The electronics of an underwater drone need a dry housing 256 mm long that stands 1.0 MPa of water pressure and passes 10 W of heat to the water. It rests in saddles of 70 mm diameter, and a tray of 65.3 mm across its corners slides in. An identical plug closes each end. Measured inward from the end face, the plug is 67.1 mm across down to 5.6 mm, tapers to 66.3 mm at 6.9 mm, and ends at 18 mm. Two O-rings of 2 mm cord lie in 63.2 mm grooves at 10 and 14.5 mm, and three M2.5 screws sit 4 mm in, at 72, 180 and 288°. The plug's shoulder bears on the end face. Sea and fresh water; 3,000 a year.

Outside pressure can crush a thin tube, so stiffness sets the wall. In 6061 with 2 mm at 70 mm diameter, the long-tube formula gives 2 x 69,000/0.89 x (2/70)³ = 3.6 MPa, over three times the load. Hoop stress is only 1.0 x 70/4 = 17.5 MPa. The 66 mm bore clears the tray, and aluminium carries the heat out.

I start from drawn tube, whose bore isn't a sealing surface. Each end is turned to 66.4 mm down to 19 mm, which squeezes the 2 mm cord to 1.6 mm and takes just 0.2 mm off the wall.

The O-rings have to pass the screw holes, whose edges would cut them. So the mouth is 67.2 mm wide down to 5.8 mm, past the 2.7 mm holes, and a ramp leads the rings into the sealing bore. The end face, 1.4 mm wide less its chamfers, carries the plugs' 3,850 N at about 20 MPa. Black anodising protects the tube from salt.

The part in build123d (millimetres):

```python
"""Hull tube."""

from build123d import *

HULL_D, HULL_WALL, HULL_SEAL, HULL_Y, HULL_END_Y = 70, 2, 66.4, 30, 286
PLUG_L = 18
PLUG_SCREW = 4
HULL_SCREWS = (72, 180, 288)
MOUTH, MOUTH_PAST, RAMP = 0.8, 1.8, 1.3  # a tube is wider up to past its screw holes, whose edges would cut the O-rings
BOARD_HOLE = 2.7
DOWN = (Align.CENTER, Align.CENTER, Align.MAX)
CUT = Mode.SUBTRACT


def half(*corners):
    """A half section in the XZ plane from corners (diameter, z) or (diameter, z, chamfer)."""
    plain, points = [Vector(c[0] / 2, c[1]) for c in corners], []
    for k, (corner, p) in enumerate(zip(corners, plain)):
        points += [p + (q - p).normalized() * corner[2] for q in (plain[k - 1], plain[(k + 1) % len(plain)])] if len(corner) > 2 else [p]
    return Plane.XZ * Face(Wire.make_polygon(points))


def radial(d, z, angles):
    """Places on a diameter, with z pointing outward."""
    return [Rot(0, 0, a) * Pos(d / 2, 0, z) * Rot(0, 90, 0) for a in angles]


d = HULL_D
wall = HULL_WALL
seal = HULL_SEAL
length = HULL_END_Y - HULL_Y
plug = PLUG_L
screw = PLUG_SCREW
angles = HULL_SCREWS

end = [(d, 0, 0.2), (seal + MOUTH, 0, 0.3), (seal + MOUTH, screw + MOUTH_PAST), (seal, screw + MOUTH_PAST + RAMP), (seal, plug + 1), (d - 2 * wall, plug + 2)]
with BuildPart() as part:
    revolve(half(*end, *[(across, length - z, *chamfer) for across, z, *chamfer in end[::-1]]), Axis.Z)
    with Locations(*radial(d, screw, angles), *radial(d, length - screw, angles)):
        Cylinder(BOARD_HOLE / 2, 2 * wall, align=DOWN, mode=CUT)

result = part.part
```
